Sticky strands must be peeled out of all 48 grooves of a pasta cutter's roller, which are 1.58 mm wide, have floors 13 mm across between lands 18 mm across and are centred every 3 mm from −71.25 to +69.75, measured from midway between side plates 145 mm apart. With the roller's axis as datum, and distances taken down a line that leans 15° away from the nip, the underside of a supporting bar lies at 14 mm; it runs from 4.9 mm on the nip side of the axis to 2.6 mm beyond and has M3 threads at ±19.5 and ±58.5 mm along it, 1.15 mm to the nip side. Contact with the floors must survive 0.4 mm of play in the supports, the piece must come off downward for brushing, and 80,000 are needed a year.

Contact in spite of play calls for a spring, and damp dough for stainless, so it is 0.4 mm strip of 301, blanked and bent in a progressive die.

Each groove gets a tooth 1.2 mm wide and 10 mm long, with 0.19 mm free on each side. The upright web is 12.4 mm long and a 90° bend adds 2 mm, which brings the 7.5 mm foot under the bar. The bend's inner radius is 1.6 mm, four thicknesses. Four 3.2 mm holes take the screws from below.

The shape is the one it takes when fitted. The tool bends it 6° further, so the screws spring the tips by about 13.4 × tan 6° = 1.4 mm, and 1.0 mm remains after the play. I estimate 650 MPa in the hardest-pressed teeth, at about 2 N, to be tested.

The tips are ground to 25° on the face away from the roller, so the edge lies on the groove floor and gets under the strand.

CAD program (FreeCAD, mm):

```python
"""Comb, in its fitted shape.

x runs down the leaning line, y away from the nip, and z along the roller from midway between the side plates.
The roller's axis is at x = 0, y = 6.9.
"""

from math import radians, sqrt, tan

import FreeCAD as App
import Part
from FreeCAD import Vector

STRAND = 1.5
PITCH = 2 * STRAND
LANDS = 48
HALF = 72.5  # to the inner face of a side plate
END_FLOAT = 0.3  # from each end of the comb to the side plate: it floats with its bar and follows the grooves
SHOULDER = HALF - END_FLOAT
COMB_R = 1.6
COMB_WEB = 12.4
BAR_W = 7.5
COMB_T = 0.4
TOOTH_W, TOOTH_L, TOOTH_BEVEL = 1.2, 10, 25
COMB_SCREWS = 4
COMB_SCREW_PITCH = 39
COMB_HOLE = 3.2
COMB_HOLES = [(k - (COMB_SCREWS - 1) / 2) * COMB_SCREW_PITCH for k in range(COMB_SCREWS)]


def grooves(last_land):
    """The middle of each groove along a roller that ends in a land at +z (1) or at -z (-1)."""
    return [(k - (LANDS - 1) / 2) * PITCH - last_land * STRAND / 2 for k in range(LANDS)]


def comb_gaps():
    return [grooves(1)[0] - STRAND + k * PITCH for k in range(LANDS + 1)]


def prism(parts, direction):
    """Extrude the closed outline made of these edges and wires, given in order."""
    return Part.Face(Part.Wire(parts)).extrude(direction)


outer = COMB_R + COMB_T
diag = sqrt(0.5)


def bend(r):
    """Quarter arc between the comb's web and its foot."""
    return Part.Arc(
        Vector(COMB_WEB, outer - r, -SHOULDER),
        Vector(COMB_WEB + r * diag, outer - r * diag, -SHOULDER),
        Vector(COMB_WEB + r, outer, -SHOULDER),
    ).toShape()


def line(x1, y1, x2, y2):
    return Part.LineSegment(Vector(x1, y1, -SHOULDER), Vector(x2, y2, -SHOULDER)).toShape()


comb = prism(
    [
        line(0, 0, COMB_WEB, 0),
        bend(outer),
        line(COMB_WEB + outer, outer, COMB_WEB + outer, outer + BAR_W),
        line(COMB_WEB + outer, outer + BAR_W, COMB_WEB + COMB_R, outer + BAR_W),
        line(COMB_WEB + COMB_R, outer + BAR_W, COMB_WEB + COMB_R, outer),
        bend(COMB_R),
        line(COMB_WEB, COMB_T, 0, COMB_T),
        line(0, COMB_T, 0, 0),
    ],
    Vector(0, 0, 2 * SHOULDER),
)

# a gap for each land leaves a tooth in each groove
gap_r = (PITCH - TOOTH_W) / 2
root = TOOTH_L - gap_r
gaps = []
for z in comb_gaps()[:-1]:
    low, high = Vector(root, 0, z - gap_r), Vector(root, 0, z + gap_r)
    sides = Part.makePolygon([high, Vector(0, 0, z + gap_r), Vector(0, 0, z - gap_r), low])
    arc = Part.Arc(low, Vector(TOOTH_L, 0, z), high).toShape()
    gaps.append(prism([sides, arc], Vector(0, COMB_T, 0)))

# the last gap is open to the end of the comb
z = comb_gaps()[-1]
low, high = Vector(root, 0, z - gap_r), Vector(TOOTH_L, 0, z)
sides = Part.makePolygon(
    [high, Vector(TOOTH_L, 0, z + PITCH), Vector(0, 0, z + PITCH), Vector(0, 0, z - gap_r), low]
)
arc = Part.Arc(low, Vector(root + gap_r * diag, 0, z - gap_r * diag), high).toShape()
gaps.append(prism([sides, arc], Vector(0, COMB_T, 0)))
comb = comb.cut(gaps)

# chisel tips
tips = Part.Face(
    Part.makePolygon(
        [
            Vector(0, 0, -HALF),
            Vector(COMB_T / tan(radians(TOOTH_BEVEL)), 0, -HALF),
            Vector(0, COMB_T, -HALF),
            Vector(0, 0, -HALF),
        ]
    )
).extrude(Vector(0, 0, 2 * HALF))
comb = comb.cut(tips)

# screw holes through the comb's foot
holes = [
    Part.makeCylinder(
        COMB_HOLE / 2, COMB_T, Vector(COMB_WEB + COMB_R, outer + BAR_W / 2, z), Vector(1, 0, 0)
    )
    for z in COMB_HOLES
]
comb = comb.cut(holes)

result = comb
Part.show(result)
```
